Two small drawers, each with 20 N of contents, slide side by side on this shelf in a wooden make-up chest. It spans 179 mm between two walls with housings 3 mm deep and 7.1 mm wide; measured from the chest's front, it starts at 30 mm, where a 7 mm thick hardwood strip with shouldered ends is glued to its edge, and ends at a back panel at 242 mm. Midway between the walls a 7 mm upright board stands 2.5 mm into its upper face without glue; the walls swell 1.1 percent a year in depth, and 300 shelves are needed a year.

The shelf has to swell in depth with its walls, so its grain runs from wall to wall. That also gives the hardwood strip a long-grain glue face. Cedar is light and strong enough: at the housing, where 4 mm is left, 40 N spread over the span gives 40 x 179 / 8 / 565 = 1.6 MPa.

It is sawn 7 mm thick, 212 mm deep and 184.6 mm long. Each end enters its wall by 2.8 mm, 0.2 mm short of the housing's floor; if it touched bottom first, the strip's shoulders would stay open at the front. The housing for the upright is 7.1 mm wide and 3 mm deep, so that board has 0.5 mm below it to swell. It runs right through, which makes it one straight router pass, and the strip covers its front end.

The model, in FreeCAD:

```python
"""Short shelf."""

import FreeCAD as App
import Part
from FreeCAD import Vector

DEPTH = 246
BOARD = 7  # sides, bottom, shelves and dividers
MID_W = 179
FACING = 30  # depth of the hardwood front strips of the inner boards
HOUSING = 3
GLUE = 0.1
TONGUE = HOUSING - 0.2  # boards stop short of the housing's floor, so that the facings' shoulders close
PLY = 4  # case back
REAR = DEPTH - PLY
INSIDE = REAR - FACING


span = MID_W
housing = 0

length = span + 2 * TONGUE
board = Part.makeBox(length, INSIDE, BOARD, Vector(-length / 2, FACING, 0))

width = BOARD + GLUE
groove = Part.makeBox(width, DEPTH, HOUSING, Vector(housing - width / 2, 0, BOARD - HOUSING))

result = board.cut(groove)
Part.show(result)
```
